A robot's pedestal, a welded steel column 468 × 408 mm outside with 4 mm walls and corners rounded to as much as 10 mm, has to be anchored to a concrete floor by four M16 anchors with 30 mm washers. The hardest load is an overrun onto the shoulder's stops, which tips the column with 6.4 kN m for an instant, in any direction. The floor plate may cover at most 650 × 600 mm, and 400 pedestals a year are built.

The column is welded, so the foot is a flat S235 plate, cut by laser and painted after welding.

The four 18 mm holes lie at the corners on 510 × 450 mm, each 21 mm outside the column's faces. That gives room for the washer's 15 mm radius and 6 mm of weld. With 30 mm from each hole's centre to the edges, the plate measures 570 × 510 mm.

Tipping toward a corner is the worst: one anchor takes 6,400 / 2 × √(1 / 0.45² + 1 / 0.51²) = 9,500 N. It lies 34 mm diagonally out from the column's rounded corner. Over about 100 mm of plate width, 12 mm of thickness sees 9,500 × 34 / (100 × 12² / 6) = 135 MPa, under two thirds of the yield.

The middle carries nothing, so a 418 × 358 mm opening takes out 14 kg and still leaves a 21 mm lip inside the walls.

CAD program (build123d, mm):

```python
"""Pedestal foot."""

from build123d import *

CLEAR = {3: 3.4, 4: 4.5, 5: 5.5, 6: 6.6, 8: 9, 10: 11, 12: 13.5, 16: 18}
PEDESTAL_L = 480
PEDESTAL_W = 420
PEDESTAL_FOOT = 12
PEDESTAL_INSET, PEDESTAL_RIM = 6, 45


def corners(width, height):
    return [(a * width / 2, b * height / 2) for a, b in ((1, 1), (-1, 1), (-1, -1), (1, -1))]


WALL_L, WALL_W = PEDESTAL_L - 2 * PEDESTAL_INSET, PEDESTAL_W - 2 * PEDESTAL_INSET

with BuildPart() as foot:
    with BuildSketch():
        RectangleRounded(PEDESTAL_L + 2 * PEDESTAL_RIM, PEDESTAL_W + 2 * PEDESTAL_RIM, 20)
        RectangleRounded(WALL_L - 50, WALL_W - 50, 20, mode=Mode.SUBTRACT)
        with Locations(*corners(PEDESTAL_L + 30, PEDESTAL_W + 30)):
            Circle(CLEAR[16] / 2, mode=Mode.SUBTRACT)
    extrude(amount=PEDESTAL_FOOT)

result = foot.part
```
